A face shield's visor swings on two ears, each clamped by a hand knob on an M6 bolt, and a washer is needed under each knob that lets the ear turn 100° between stops without ever turning the knob. With the ear's outer face as zero and depths measured inward, the ear is 2.2 mm thick, with a 9.3 mm hole and two opposite curved slots, each 126° long and 7.6 to 12.4 mm from the axis; a rubber washer with matching 34° openings follows, and at 3.95 mm the fixed boss begins, with pockets 28° wide, 5.75 to 12.2 mm from the axis and 8 mm deep. A push on the visor puts 180 N on each stop, in rain and dust, and 200,000 washers are made a year.

The washer must slide against the ear and stay fixed to the boss, so it is moulded in acetal, in a straight pull.

Two lugs pass through the ear's slots into the boss's pockets. Slots of 126° less 100° of swing leave 26° for each lug. That also fits the 28° pockets, so the same lugs key the washer and stop the visor. They run from 8 to 12 mm radius and are 9 mm long, which puts 5 mm in the pocket. Chamfers of 0.8 mm help them in.

The ear pushes 2.85 mm from the boss's face: 180 x 2.85 = 513 N·mm, or about 38 MPa in a 4 x 4.5 mm lug, against roughly 65 MPa at yield.

A 9 mm sleeve, as long as the ear is thick, is the ear's bearing. The disc is 30 mm across and 2 mm thick, and its 6.4 mm bore clears the bolt.

The part in CadQuery (millimetres):

```python
"""Keyed washer. Keyed to the boss by its two stop lugs: it keeps the ear's turning from the knob."""

import math

import cadquery as cq

DRAFT = 0.6
GUARD_WALL = 2.2
STOP_R, STOP_T, STOP_SPAN, STOP_L, STOP_CHAMFER = 10, 4, 26, 9, 0.8  # the keyed washer's two lugs run in slots of the ear and end in pockets of the boss
WASHER_D, WASHER_T, SLEEVE_D = 30, 2, 9  # the ear turns on the keyed washer's sleeve
BOLT_HOLE_D = 6.4


def sector(inner, outer, span, z, inset=0):
    """A piece of a ring, centred on +x at height z, with all its sides moved in by the inset."""
    inner, outer = inner + inset, outer - inset

    def corner(r):
        angle = math.radians(span / 2) - math.asin(inset / r)
        return r * math.cos(angle), r * math.sin(angle)

    (xi, yi), (xo, yo) = corner(inner), corner(outer)
    return (
        cq.Workplane("XY", origin=(0, 0, z))
        .moveTo(xi, -yi)
        .lineTo(xo, -yo)
        .threePointArc((outer, 0), (xo, yo))
        .lineTo(xi, yi)
        .threePointArc((inner, 0), (xi, -yi))
        .close()
        .val()
    )


# a stop lug, narrowing to its chamfered end
r_in, r_out = STOP_R - STOP_T / 2, STOP_R + STOP_T / 2
root = sector(r_in, r_out, STOP_SPAN, 0)
tip = sector(r_in, r_out, STOP_SPAN, -STOP_L, STOP_L * math.tan(math.radians(DRAFT)))
lug = (
    cq.Workplane(obj=cq.Solid.makeLoft([root, tip], True))
    .faces("<Z")
    .edges()
    .chamfer(STOP_CHAMFER)
)

sleeve = cq.Workplane("XY").circle(SLEEVE_D / 2).extrude(-GUARD_WALL, taper=DRAFT)

washer = (
    cq.Workplane("XY")
    .circle(WASHER_D / 2)
    .extrude(WASHER_T)
    .union(lug)
    .union(lug.rotate((0, 0, 0), (0, 0, 1), 180))
    .union(sleeve)
    .faces(">Z")
    .workplane(origin=(0, 0, 0))
    .hole(BOLT_HOLE_D)
)

result = washer
```
